The right one of two lift arms on a palm-sized loader. Datum: the lift pivot; x forward, z up, y leftward from the machine's middle, in mm.

- Tower: y -25 to -22, bore 18.4. A C-clip 1.6 thick, for a 16.2 root, holds the arm inside it.
- Gear: hub from y -18.4 to -8, square hole 8.2. The left arm's square socket of 8.2 goes on to y 0.2. A 2.6 tapping screw from the left, reaching y -11.6, clamps all three.
- Bucket axis: x 101.5, z -46.5. A 2.6 screw passes through the arm into an ear at y -25.5.
- Cross beam: pocket 6.2 high and 9.1 deep, centred at z -20.5, open at the back and closed in front at x 99.5, screwed from the front at y -21.5.
- Track, beyond y -26: radius 21 about x 77, z -39; top z -6.5 at x 40.5.
- Swings up 65°; 0.54 N m at most.
- 50 a year.

The arm must get from the pivot to the bucket's axis past the front track. A straight one would run about 3 mm from the wheel's centre, so the blade is cranked: high over the track, then down in front of it with about 1 mm of clearance. It is 6 mm thick.

I print it in PLA on its outer face. The layers run along the blade, where it bends. Journal and shank then stand across the layers, so I check them: 0.54 N m in an 8 mm square gives about 5 MPa of shear, which is acceptable.

The 18 mm journal has 0.4 mm of clearance in the tower and a groove for the clip. The square shank goes on through the gear to the middle, with a pilot hole for the clamping screw. A pad 0.6 mm high takes side thrust against the tower. Near the tip a lug, 6 mm high and 9 mm long, fits the cross beam. The outer face also has a recess at the pivot. No lead comes to the pivot on this side, so there is no lead notch ahead of the recess: one 2 mm deep would only thin the blade to 4 mm there.

The part in build123d (millimetres):

```python
"""Right arm. Its square shank passes through the arm gear into the left arm. Shank and clip groove."""

import math
from build123d import *

FRONT = (1, 0, 0)
LEFT = (0, 1, 0)
FLOAT = 0.2  # end play
LEAD_IN = 0.4
PILOT = 2.0
CLEAR = 2.9
LEDGE = 0.2
BODY_Y = 25
WALL = 3
INNER_Y = BODY_Y - WALL
PIVOT = (-20, 60)
ARM_IN, ARM_T, ARM_END_R = 26, 6, 9.3
ARM_RECESS_D, ARM_RECESS = 15, 4
ARM_RECESS_FLOOR = 11
ARM_BACK = [(-23, 68.8), (5, 77), (9, 77), (70.5, 61.2), (75.6, 57.6), (80.4, 51.4), (82.8, 39), (86.5, 21)]
ARM_BELLY = [(73.6, 37), (71, 46.6), (13, 55.8), (-18.5, 50.8)]
ARM_BEND = (78.8, 27.5)  # on the arc that clears the track
ARM_TIP_R = 3.5
JOURNAL_D = 18
SQUARE = 8
ARM_CLIP_T = 1.6
ARM_CLIP_GROOVE = 16.2
GEAR_Y = -18.4
LEAD_SLOT_R = 15
PEG_ANGLE = 22
PAD_D = 9
PAD_T = 0.6
TILT = (81.5, 13.5)
LUG_AT, LUG_W, LUG_H, LUG_L = (76.3, 39.5), 6.4, 6, 9


def polar(radius, angle, centre=(0, 0)):
    return (centre[0] + radius * math.cos(math.radians(angle)), centre[1] + radius * math.sin(math.radians(angle)))


def less(point, origin):
    return (point[0] - origin[0], point[1] - origin[1])


def xyz(point, y):
    return (point[0], y, point[1])


def side(y):
    """The plane for a side profile at y."""
    return Plane.XZ.offset(-y)


def facing(point, way, along=None):
    """A place whose z points along way."""
    return Plane(origin=point, z_dir=way, x_dir=along).location


def bore(point, way, d, depth):
    """A hole that opens toward way."""
    with Locations(facing(point, way)):
        Cylinder(d / 2, depth, align=(Align.CENTER, Align.CENTER, Align.MAX), mode=Mode.SUBTRACT)


LUG_Y = ARM_IN - LUG_L / 2


def arm_blade(way):
    """What both arms share: the cranked blade with its recess, the journal, the thrust pad and the lug for the cross beam. The origin is on the pivot."""
    at = lambda point: less(point, PIVOT)
    out, back, outer = (0, way, 0), (0, -way, 0), way * (ARM_IN + ARM_T)
    with BuildPart() as part:
        with BuildSketch(side(outer)):
            with BuildLine():
                toe, heel = at(polar(ARM_TIP_R, -15, TILT)), at(polar(ARM_TIP_R, 160, TILT))
                Polyline(*map(at, ARM_BACK), toe)
                ThreePointArc(toe, at(polar(ARM_TIP_R, -100, TILT)), heel)
                ThreePointArc(heel, at(ARM_BEND), at(ARM_BELLY[0]))
                Polyline(*map(at, ARM_BELLY))
                ThreePointArc(at(ARM_BELLY[-1]), (-ARM_END_R, 0), at(ARM_BACK[0]))
            make_face()
        extrude(amount=ARM_T, dir=back)
        chamfer(part.faces().sort_by(Axis.Y)[-1 if way > 0 else 0].edges(), LEAD_IN)
        with BuildSketch(side(way * ARM_IN)):
            Circle(JOURNAL_D / 2)
        extrude(amount=ARM_IN + GEAR_Y, dir=back)
        chamfer(part.faces().sort_by(Axis.Y)[0 if way > 0 else -1].edges(), LEAD_IN)
        with BuildSketch(side(way * ARM_IN)):
            with Locations(at(LUG_AT)):
                Rectangle(LUG_W, LUG_H)
        extrude(amount=LUG_L, dir=back)
        with BuildSketch(side(way * ARM_IN)):
            with Locations(polar(LEAD_SLOT_R, PEG_ANGLE)):
                Circle(PAD_D / 2)
        extrude(amount=PAD_T, dir=back)
        bore((LUG_AT[0] + LUG_W / 2 - PIVOT[0], way * LUG_Y, LUG_AT[1] - PIVOT[1]), FRONT, PILOT, LUG_W)
        with BuildSketch():
            rim, floor, deep = ARM_RECESS_D / 2, ARM_RECESS_FLOOR / 2, outer - way * ARM_RECESS
            Polygon((0, outer), (rim, outer), (rim, deep + way * (rim - floor)), (floor, deep), (0, deep), align=None)
        revolve(axis=Axis.Y, mode=Mode.SUBTRACT)
        bore(xyz(at(TILT), outer), out, CLEAR, ARM_T)
    return part.part


with BuildPart() as part:
    add(arm_blade(-1))
    with BuildSketch(side(GEAR_Y)):
        Rectangle(SQUARE, SQUARE)
    extrude(amount=-GEAR_Y, dir=LEFT)
    chamfer(part.faces().sort_by(Axis.Y)[-1].edges(), LEAD_IN)
    bore((0, 0, 0), LEFT, PILOT, 13)
    with BuildSketch():
        root, rim, start = ARM_CLIP_GROOVE / 2, JOURNAL_D / 2 + 0.2, FLOAT - 0.1 - INNER_Y
        end = start + ARM_CLIP_T + 0.2
        Polygon((root, start), (rim, start), (rim, end + 1.1), (root + LEDGE, end), (root, end), align=None)
    revolve(axis=Axis.Y, mode=Mode.SUBTRACT)

result = part.part
```
